Needed: 2.4 million a year of an insulator that parts a motor coil from its iron tooth, and from the next coil, which may belong to another phase. Two serve each tooth, one a side.

- Tooth flank: 3.4 mm from the tooth's centreline, from 26.1 to 33.5 mm off the shaft axis; a sloping shoe lies below and a flat yoke above
- The slot's middle lies 15° from the tooth's centreline
- Core: 40 mm long; at each end, moulded insulation covers the last 2.5 mm of the slot wall and must be lapped
- Between tooth and coil: 0.2 mm
- The wire is wound on after this part is fitted, so the slot must be open until then
- 200 V class drive; winding at about 110 °C

Only 0.2 mm is free, so this is film, not a moulding: 0.15 mm polyester of class F with aramid faces. It is die-cut flat and creased three times over a hot form.

The film runs 2.6 mm down the shoe's slope, 0.7 mm past its edge, then up the tooth and across the yoke. At 39.6 mm long it stops 0.2 mm short of each core end and laps the moulded insulation by 2.3 mm.

The last fold carries a flap 8.3 mm wide. It is held open for winding, then closed over the coil along the slot's middle. The next tooth's flap lies against it, so two films part the phases. Most of the flap is 46 mm long and runs 3 mm past the core at each end, where it also parts the end turns.

The shape is the same from either end, so one part turned over fits the tooth's other side.

The part in CadQuery (millimetres):

```python
"""Slot liner."""

from math import cos, radians, sin, tan
import cadquery as cq

TEETH = 12
STACK = 40
TOOTH_W, SHOE_W, SHOE_ROOT, SHOE_TIP, YOKE, SLOT_R = 6.8, 10, 26.1, 25.1, 33.5, 0.45
LINER_END_PLAY = 0.2
LINER_L = STACK - 2 * LINER_END_PLAY
LINER_T, LINER_FLAP, PHASE_FLAP, PHASE_FLAP_L, FLAP_PLAY = 0.15, 2.6, 8.3, STACK + 6, 0.01


def polar(r, angle):
    return r * cos(radians(angle)), r * sin(radians(angle))


SHOE_SLOPE = cq.Vector((SHOE_W - TOOTH_W) / 2, SHOE_TIP - SHOE_ROOT).normalized()
SLOT_MIDDLE = cq.Vector(polar(1, 90 - 180 / TEETH))
SLOT_ROOT, SLOT_BACK = cq.Vector(TOOTH_W / 2, SHOE_ROOT), cq.Vector(YOKE * tan(radians(180 / TEETH)) - FLAP_PLAY, YOKE)
LINER_WAY = [SLOT_ROOT + SHOE_SLOPE * LINER_FLAP, SLOT_ROOT, cq.Vector(TOOTH_W / 2, YOKE), SLOT_BACK, SLOT_BACK - SLOT_MIDDLE * PHASE_FLAP]
FLAP_TONGUE = PHASE_FLAP - 1  # so much of the flap runs on between the end turns


def at_bends(way):
    return lambda edge: any((edge.Center() - point).Length < 1e-3 for point in way[1:-1])


def liner_body():
    normals = [(b - a).normalized().cross(cq.Vector(0, 0, 1)) for a, b in zip(LINER_WAY, LINER_WAY[1:])]
    mitres = [(a + b) * (1 / (1 + a.dot(b))) for a, b in zip(normals[:1] + normals, normals + normals[-1:])]
    front = [point + mitre * LINER_T for point, mitre in zip(LINER_WAY, mitres)]
    # the inner bends go first, the wall is too thin for the outer ones without them
    return (
        cq.Workplane("XY", origin=(0, 0, -LINER_L / 2))
        .polyline(LINER_WAY + front[::-1])
        .close()
        .extrude(LINER_L)
        .edges("|Z")
        .filter(at_bends(front))
        .fillet(SLOT_R - LINER_T)
        .edges("|Z")
        .filter(at_bends(LINER_WAY))
        .fillet(SLOT_R)
    )


tongue = cq.Workplane(cq.Plane(LINER_WAY[-1], SLOT_MIDDLE, (0, 0, 1))).box(
    FLAP_TONGUE, LINER_T, PHASE_FLAP_L, centered=(False, False, True)
)

result = liner_body().union(tongue)
```
